Background: a brush arm on an underwater hull cleaner hinges on two fixed aluminium brackets. One pin joins them all and must come out for service.

Along the hinge axis, from its middle:
- brackets from 58 to 70 mm each side, bored 18 mm;
- plastic bushes of 18 mm bore in the arm's two sides, from 70.6 to 82.6 mm;
- the arm's outer faces at 83.6 mm.

The arm swings 8° up and 4.5° down and must stay free however hard the pin is tightened. The hinge carries 10.2 kN across its axis, shared by the two sides. The pin goes in from one side, and a spanner reaches both ends. It lives in seawater and grit. Yearly need: 36.

With bracket and bush side by side, the pin bends over a short lever: 5.1 kN x 12.6 mm = 64 N m. At 17.9 mm diameter that is 114 MPa, within what stainless steel 316 bar bears, and the pin slides into the 18 mm bores with 0.1 mm to spare.

I turn it against a centre from hexagon bar, so the head needs no milling: 22 mm across flats and 6 thick, too large to pass the bore.

The shank is 168.4 mm long, 1.2 mm more than the arm's width over its outer faces. The far end steps down to an M10 thread, 16 mm long, with a relief groove behind it. The nut clamps a large washer against that shoulder and never touches the arm. However tight the nut is, 0.6 mm of play stays at each side. A 0.5 mm chamfer on the shoulder leads the pin through the bushes.

The part in build123d (millimetres):

```python
"""Hinge pin. Goes through both sides of the arm and both brackets; its nut clamps a washer to the shoulder and leaves the arm free.

z = 0 is that shoulder, 84.2 mm from the middle of the hinge; the thread points down and the head is on top."""

import math
from build123d import *

PITCH = {5: 0.8, 6: 1, 8: 1.25, 10: 1.5, 12: 1.75, 16: 2}
BUSH_BORE = 18
BUSH_LIP = 1
RELIEF = {10: (7.8, 2.5), 16: (13.2, 4)}  # diameter and width of the groove behind a male thread
LEAD = 0.5  # lead-in chamfer
ARM_PLAY = 0.6
ARM_T = 12
RING_X = 70
PIN_SHANK = ARM_T + BUSH_LIP + 2 * ARM_PLAY
PIN_HEAD = 6
PIN_FLATS = 22
PIN_FIT = 0.1
HINGE_SHANK, HINGE_THREAD = 2 * (RING_X + PIN_SHANK), 16


def polar(r, angle):
    return Vector(r * math.cos(math.radians(angle)), r * math.sin(math.radians(angle)))


def half_section(*points):
    """The face through points (r, z) that a round piece is revolved from."""
    return Face(Wire.make_polygon([(r, 0, z) for r, z in points]))


def threaded_end(d, tip, shoulder):
    """Points (r, z) of a male thread, from the middle of its tip to the foot of its shoulder."""
    (neck, width), way = RELIEF[d], math.copysign(1, shoulder - tip)
    bevel = 0.65 * PITCH[d]
    return [(0, tip), (d / 2 - bevel, tip), (d / 2, tip + way * bevel), (d / 2, shoulder - way * width), (neck / 2, shoulder - way * width), (neck / 2, shoulder)]


def hexagon(flats, height, z=0):
    return Solid.extrude(Face(Wire.make_polygon([polar(flats / math.sqrt(3), a) + Vector(0, 0, z) for a in range(0, 360, 60)])), (0, 0, height))


length = HINGE_SHANK
threaded = HINGE_THREAD

r = (BUSH_BORE - PIN_FIT) / 2
with BuildPart() as pin:
    revolve(half_section(*threaded_end(10, -threaded, 0), (r - LEAD, 0), (r, LEAD), (r, length), (0, length)), Axis.Z)
    add(hexagon(PIN_FLATS, PIN_HEAD, length))

result = pin.part
```
